Suction is lost when the gap round a robot's brush is too high, yet the robot must slide over sills. I want a loose frame round the brush that rides low and gives way upward. x is forward, y left, z up from the robot's centre on the floor.

- Brush: 42 across, axis at x = 16, z = 20, from y = 71.5 to −86.5.
- Guard below: opening x = −8.6 to 40.6, y = −88.6 to 68.9; you rest on its upper face at z = 9.6.
- Chassis recess above: x = −11 to 43, y = −88.7 to 70.4, roof at z = 13.8.
- Brush end cap: a hub of 19 diameter on the brush axis, from y = −87 outward.
- Rubber lip behind the brush: 1 × 8 × 150.7, glued on, lower edge just above the floor.

Crumbs come in from the front. Sills push from the front with up to 20 N. 100,000 a year.

The frame falls by its own weight and is lifted by what it meets, so it should be light and smooth: ABS, moulded, with walls of about 1.5 to 1.9 mm.

A flange 1.2 mm thick rests on the guard along both long sides, by 2.1 mm each. Under the roof at 13.8 that leaves exactly 3 mm of lift. The skirt below has 0.25 mm of play in the opening and reaches to 3.5 mm above the floor. The rubber lip closes the rest at the back, glued to the flat inner face of the rear wall.

The front wall ends at 8.4 mm, so crumbs can enter. The end walls would still hit a sill, so their front ends rise at 30° and turn its push into lift.

At the right end the brush cap's hub is in the way when the frame rises. A saddle of 20 mm diameter, set 3 mm below the brush axis, clears it by 0.5 mm at full lift.

The model, in FreeCAD:

```python
"""Brush frame."""

import FreeCAD as App
import Part
from FreeCAD import Vector
from math import cos, radians, sin, tan

DRAFT = 1.0
BRUSH_X = 16.0
BRUSH_D = 42.0
BRUSH_END = 71.5
BRUSH_L = 158.0
BRISTLE_BITE = 1.0
BRUSH_Z = BRUSH_D / 2 - BRISTLE_BITE
GUARD_Z, GUARD_TOP, FRAME_FLOAT, FRAME_Y = 8.0, 9.6, 3.0, (BRUSH_END - BRUSH_L - 0.7, 67.5)


def polar(r, angle, about=(0, 0)):
    return about[0] + r * cos(radians(angle)), about[1] + r * sin(radians(angle))


def plate(x, y, z, r, grow=0.0):
    """A rectangle over two spans, with round corners."""
    x0, x1, y0, y1, r = x[0] - grow, x[1] + grow, y[0] - grow, y[1] + grow, r + grow
    up = Vector(0, 0, 1)
    return Part.Wire([
        Part.makeLine(Vector(x0 + r, y0, z), Vector(x1 - r, y0, z)),
        Part.makeCircle(r, Vector(x1 - r, y0 + r, z), up, 270, 360),
        Part.makeLine(Vector(x1, y0 + r, z), Vector(x1, y1 - r, z)),
        Part.makeCircle(r, Vector(x1 - r, y1 - r, z), up, 0, 90),
        Part.makeLine(Vector(x1 - r, y1, z), Vector(x0 + r, y1, z)),
        Part.makeCircle(r, Vector(x0 + r, y1 - r, z), up, 90, 180),
        Part.makeLine(Vector(x0, y1 - r, z), Vector(x0, y0 + r, z)),
        Part.makeCircle(r, Vector(x0 + r, y0 + r, z), up, 180, 270),
    ])


def about(centre, size):
    return centre - size / 2, centre + size / 2


def prism(x, y, r, grow, z0, z1, draft=DRAFT):
    """The outline at z0, drawn to z1 and narrowing by the draft."""
    inset = abs(z1 - z0) * tan(radians(draft))
    return Part.makeLoft([plate(x, y, z0, r, grow), plate(x, y, z1, r, grow - inset)], True, True)


def block(x, y, z):
    return Part.makeBox(x[1] - x[0], y[1] - y[0], z[1] - z[0], Vector(x[0], y[0], z[0]))


RAMP = 30.0


def under_ramp(x, z):
    """What lies under a slope that rises forward from this point, so that a threshold slides by."""
    points = [polar(-3, RAMP, (x, z)), polar(20, RAMP, (x, z)), (x + 20, z - 3)]
    outline = Part.makePolygon([Vector(px, -110, pz) for px, pz in [*points, points[0]]])
    return Part.Face(outline).extrude(Vector(0, 220, 0))


def make_brush_frame():
    flange = plate(about(BRUSH_X, 53.4), (FRAME_Y[0] - 1.2, FRAME_Y[1] + 2.6), GUARD_TOP, 1)
    part = Part.Face(flange).extrude(Vector(0, 0, 1.2))
    part = part.fuse(prism(about(BRUSH_X, 46.4), FRAME_Y, 1, 1.15, GUARD_TOP, 3.5)).removeSplitter()
    part = part.cut(prism(about(BRUSH_X, 45.6), FRAME_Y, 1, -0.3, GUARD_TOP + 1.2, 3))
    mouth = block((BRUSH_X, BRUSH_X + 30), (FRAME_Y[0] + 2, FRAME_Y[1] - 2), (0, GUARD_Z + 0.4))
    part = part.cut(mouth).cut(under_ramp(BRUSH_X + 16, 3.5))
    # clears the roller's cap
    cap = Part.makeCylinder(10, 5, Vector(BRUSH_X, FRAME_Y[0] - 3, BRUSH_Z - FRAME_FLOAT), Vector(0, 1, 0))
    return part.cut(cap).removeSplitter()


result = make_brush_frame()
Part.show(result)
```
